- 120 needed a year, two per aircraft.
- This rib keeps the section of a survey drone's wing 590 mm from the centre line, between plastic skins.
- Datum: the leading edge at that station, x aft along the chord, z up. The chord is 203 mm.
- Inner faces of the skins: z +10.1 and -4.0 at x 14; +16.8 and -7.0 at x 61; +6.6 and -0.7 at x 164; smooth between.
- Spar tube: 20 mm, centred at x 57.5, z 4.6. It must slide, as the skins grow more with heat.
- A strip behind the nose seam reaches back to x 14. The rear spar's front face is at x 164.5.
- Stringers, 3 wide and 6 deep, lie against the upper skin at x 77, 106 and 134, and the lower at x 77.
- Doublers are bonded to both faces from x 27 to 70.
- Leads pass at x 33 to 38 and at x 92, both near z 4.6.
- Lift on its bay at 3 g: about 20 N.

Twenty newtons is little for a rib, so low mass and accurate edges matter more than strength. I cut it by laser from 2 mm aircraft plywood, which bonds well to the skins and barely grows with heat.

The outline stays 0.2 mm inside the skins for glue. It starts 14.4 mm behind the leading edge, clear of the nose strip, and ends at the rear spar.

The spar hole is 20.2 mm, so the tube slides. It leaves under 2 mm of wood above and below, too little alone; the doublers bridge it and make the seat three layers thick.

Stringer notches are 3.5 mm wide and a little over 6 mm deep. Between them I cut two slots that leave about 4.5 mm of wood at each skin. The front one lets the lead at x 92 through. An 18 x 8 mm slot ahead of the spar takes the other leads.

The model, in build123d:

```python
"""Rib C. Here x runs from the aircraft's origin: the brief's leading edge lies at x = 382.5. z is the brief's, and y = 0 is the middle of the plywood."""

import math
from collections import namedtuple
from functools import cache
from itertools import pairwise
from build123d import *

SIDES = LEFT, RIGHT = -1, 1
BOND = 0.15  # glue line
RIB = 2
SLOT_PLAY = 0.2  # tubes in their holes
Panel = namedtuple("Panel", "le le_sweep te te_sweep up down up_slope down_slope")
WING = Panel(376, 0.011, 622, -0.061, 0.088, 0.04, 0.175, 0.025)
EDGE = 0.8
WEDGE = 42
FLAP = 33
HINGE_GAP = 0.5
ROOT_Y = 85
TIP_Y = 1160
SKIN = 1.1
WING_ROOM = SKIN + 0.19
SPAR_X, PIN_X, SPAR_Z = 440, 520, 4.6
SLEEVE = (20, 0.9)
SPAR = (14, 0.8)
PIN_SLEEVE = (10, 0.9)
SLEEVE_Y = 610
RIB_Y = [ROOT_Y, 212, 470, 590, 735, 870, 1005, 1145]
REAR_SPAR = 5.5
ROOT_RIB_TAIL = 22
STRINGER, STRINGER_Y, STRINGER_SHARES = (3, 6), (ROOT_Y + RIB + 0.5, RIB_Y[4] + RIB + 0.5), (0.38, 0.52, 0.66)  # section, ends, places along the chord
STRINGERS = [(share, 1) for share in STRINGER_SHARES] + [(STRINGER_SHARES[0], -1)]
NOSE_STRIP = (14, 1.3)
WIRE_X = 482
NOSE_WIRE_X = 418
CONNECTOR = (36, 10)
LOCK_X = 409
TONGUE = (12, 8)
BOOM_Y = 345


def brick(x0, x1, y0, y1, z0, z1):
    return Solid.make_box(x1 - x0, y1 - y0, z1 - z0, Plane((x0, y0, z0)))


def lofted(wires, ruled=False):
    return Solid(Shell([*Shell.make_loft(wires, ruled).faces(), Face(wires[0]), Face(wires[-1])])).fix()


def nose_x(panel, y):
    return panel.le + panel.le_sweep * y


def tail_x(panel, y):
    return panel.te + panel.te_sweep * y


def foil(panel, y, inset=0, back=0, thin=1, sharp=False):
    """The aerofoil at y: a round nose, a crest at 30%, and a straight trailing wedge. A negative inset swells it."""
    le, te = nose_x(panel, y) + back, tail_x(panel, y)
    chord = te - le
    wedge = min(WEDGE, 0.4 * chord)
    stop = max(inset, 2 * (inset + 0.15 - EDGE * thin) / ((panel.up_slope + panel.down_slope) * thin)) if inset > 0 else inset
    edges, ends = [], []
    for up, depth, slope in ((1, panel.up, panel.up_slope), (-1, panel.down, panel.down_slope)):
        high, slope = depth * chord * thin - inset, slope * thin
        rise = max(EDGE * thin, 0.5) - (inset if inset > 0 else 0.4 * inset)
        stop = (0.02 - rise) / slope if sharp else stop
        crest, knee, end = Vector(le + 0.3 * chord, y, up * high), Vector(te - wedge, y, up * (rise + slope * wedge)), Vector(te - stop, y, up * (rise + slope * stop))
        pull = (knee.X - crest.X) / 3
        nose, even = le + max(inset, 1.2 * inset), max(inset, 0) * (0.08 - depth) * 35  # keep the wall even round a slim nose
        edges += [Edge.make_bezier((nose, y, 0), (nose + even + 0.002 * chord, y, up * (0.5 * high - 0.4 * inset)), (le + 0.12 * chord + inset, y, up * high), crest),
                  Edge.make_bezier(crest, crest + Vector(pull, 0, 0), knee + Vector(-pull, 0, up * pull * slope), knee), Edge.make_line(knee, end)]
        ends.append(end)
    return Wire([*edges, Edge.make_line(*ends)])


@cache
def aerofoil(panel, y0, y1, inset=0, sharp=False):
    return lofted([foil(panel, y, inset, sharp=sharp) for y in (y0, y1)], ruled=True)


def rib_blank(y, width, inset=WING_ROOM, tail=FLAP + HINGE_GAP + REAR_SPAR + BOND):
    """The wing's room at y, ending that far from the trailing edge, drawn out straight and centred on y = 0."""
    blank = Solid.extrude(Face(foil(WING, y, inset)), (0, width, 0)).translate((0, -y - width / 2, 0))
    return (blank & brick(0, tail_x(WING, y) - tail, -width, width, -30, 30)).solid()


@cache
def under_skin(share, y, up):
    """Point and outward normal of the wing's room, at that share of the chord."""
    x = nose_x(WING, y) + share * (tail_x(WING, y) - nose_x(WING, y))
    return max(aerofoil(WING, ROOT_Y, TIP_Y, WING_ROOM).find_intersection_points(Axis((x, y, 0), (0, 0, 1))), key=lambda hit: up * hit[0].Z)


def rib_notches(y, play):
    """For the nose strip and the stringers, as seen from the side."""
    with BuildSketch(Plane.XZ) as notches:
        with Locations((nose_x(WING, y) + NOSE_STRIP[0] + 0.4, 0)):
            Rectangle(40, 60, align=(Align.MAX, Align.CENTER))
        for share, up in STRINGERS * (y < STRINGER_Y[1]):
            point, normal = under_skin(share, y, up)
            with Locations((point.X, point.Z)):
                Rectangle(2 * STRINGER[1] + play, STRINGER[0] + play, rotation=math.degrees(math.atan2(normal.Z, normal.X)))
    return notches.sketch


k = 3
inset = WING_ROOM

y = RIB_Y[k]
with BuildPart() as piece:
    add(rib_blank(y + RIB, RIB, inset, ROOT_RIB_TAIL) if k == 0 else rib_blank(y + RIB, RIB, inset))
    with BuildSketch(Plane.XZ):
        with Locations((SPAR_X, SPAR_Z)):
            Circle(((SLEEVE if y < SLEEVE_Y else SPAR)[0] + SLOT_PLAY) / 2)
        if y < BOOM_Y:
            with Locations((PIN_X, SPAR_Z)):
                Circle((PIN_SLEEVE[0] + SLOT_PLAY) / 2)
        if k == 0:
            with Locations((WIRE_X, SPAR_Z)):
                Rectangle(CONNECTOR[0] + BOND, CONNECTOR[1] + BOND)
            with Locations((LOCK_X, SPAR_Z - 1)):
                Rectangle(TONGUE[0] + 1, TONGUE[1] + 1)
        else:
            with Locations((NOSE_WIRE_X - 2, SPAR_Z - 1)):
                SlotOverall(18, 8)
            for a, b in pairwise(STRINGER_SHARES[:2] if y < BOOM_Y else STRINGER_SHARES):
                low, high = (under_skin((a + b) / 2, y, up)[0] for up in SIDES)
                with Locations((low.X, (low.Z + high.Z) / 2)):
                    SlotOverall((b - a) * (tail_x(WING, y) - nose_x(WING, y)) - 8, high.Z - low.Z - 9)
    extrude(amount=RIB, both=True, mode=Mode.SUBTRACT)
    if 0 < k < len(RIB_Y) - 1:
        extrude(rib_notches(y + RIB / 2, 0.5), RIB, both=True, mode=Mode.SUBTRACT)

result = piece.part
```
